A swinging arm in a knotting machine needs an upright pivot that a fitter can take out from above.

Heights are from the top face of the frame.
- The frame has a 6 mm hole, 9 mm deep. An M4 set screw enters it from the side, 4.4 mm below the face.
- The arm's hub has a 6 mm bore and stands from 0.1 to 20.6 mm.
- Above it a collar with a 6 mm bore, from 20.7 to 26.7 mm, is fixed on the pivot by two M3 screws and sets the arm's end play.
- The arm swings 5 degrees, up to 600 times a minute, with a side load of up to 30 N about 15 mm above the face.
- After years of use the pivot must still pull out, even where the set screw has marked it.
- Oil daily. 300 a year.

The pivot is a plain turned stud of 5.96 mm, which leaves 0.04 mm in the frame, the hub and the collar. It goes 9 mm into the frame, down to the floor of the hole, and ends 27.6 mm above the face, just clear of the collar.

The set screw would raise a burr on a plain stud, and the burr would then seize in the hole. So the stud has a neck of 5 mm diameter and 4 mm length, centred 4.4 mm below the face. Marks stay under the running size, and the neck's shoulders also keep the stud from lifting. The screw's 2.5 mm tip has only 0.75 mm to spare on each side in the neck, so the stud's height matters. Nothing in the hole would stop a stud made to go 8 mm deep: dropped to the floor it would sit 1 mm too low, and the screw would bite on the upper shoulder and raise the burr after all. So the stud reaches the floor and stands on it, with its neck level with the screw. If the hole ends in a drill's point, the stud sinks about 0.2 mm into it, and the tip still has 0.55 mm to spare.

The load is small: 30 N x 15 mm = 450 N mm at the face, or about 22 MPa on the full section. Even the neck in the frame would see under 45 MPa. Free-cutting steel is enough, and the whole piece comes from bar on a lathe. Both ends have a small lead-in, so it drops through hub and collar. The collar's two screws bear 23.7 mm above the face. On a plain stud their burrs could seize the collar, which has only 0.04 mm of play. So a second neck of the same size is centred there. It gives a 3 mm screw 0.5 mm to spare on each side, or 0.3 mm if the stud has sunk into a drill's point. It begins 1.1 mm above the hub, where it carries none of the arm's load, and leaves the collar 1 mm of full stud at each end to sit on. The screws reach 0.48 mm under the running size, so back each out two turns before the collar is lifted off.

The part in OpenSCAD (millimetres):

```openscad
// Catcher stud.

$fn = 96;

RUN = 0.04;
PIN_D = 6;
CATCHER_Z = 103;
// the screw that locks the catcher's stud
STUD_LOCK_Z = 98.5;
// down to the floor of the frame's hole
STUD_SEAT = 9;
STUD_NECK = 5;
CATCHER_COLLAR = [11, 20.6, 26.6];

// The lock screw bears in its lower neck, and the collar's screws in the upper one.
module catcher_stud(lead = 0.3) {
    neck = STUD_LOCK_Z - CATCHER_Z + 0.1;
    collar_neck = (CATCHER_COLLAR[1] + CATCHER_COLLAR[2]) / 2 + 0.1;
    r = (PIN_D - RUN) / 2;
    start = -STUD_SEAT;
    end = CATCHER_COLLAR[2] + 1;

    // Steps along z, with a lead-in at both ends.
    rotate_extrude()
        polygon([
            [0, start],
            [r - lead, start],
            [r, start + lead],
            [r, neck - 2],
            [STUD_NECK / 2, neck - 2],
            [STUD_NECK / 2, neck + 2],
            [r, neck + 2],
            [r, collar_neck - 2],
            [STUD_NECK / 2, collar_neck - 2],
            [STUD_NECK / 2, collar_neck + 2],
            [r, collar_neck + 2],
            [r, end - lead],
            [r - lead, end],
            [0, end]
        ]);
}

catcher_stud();
```
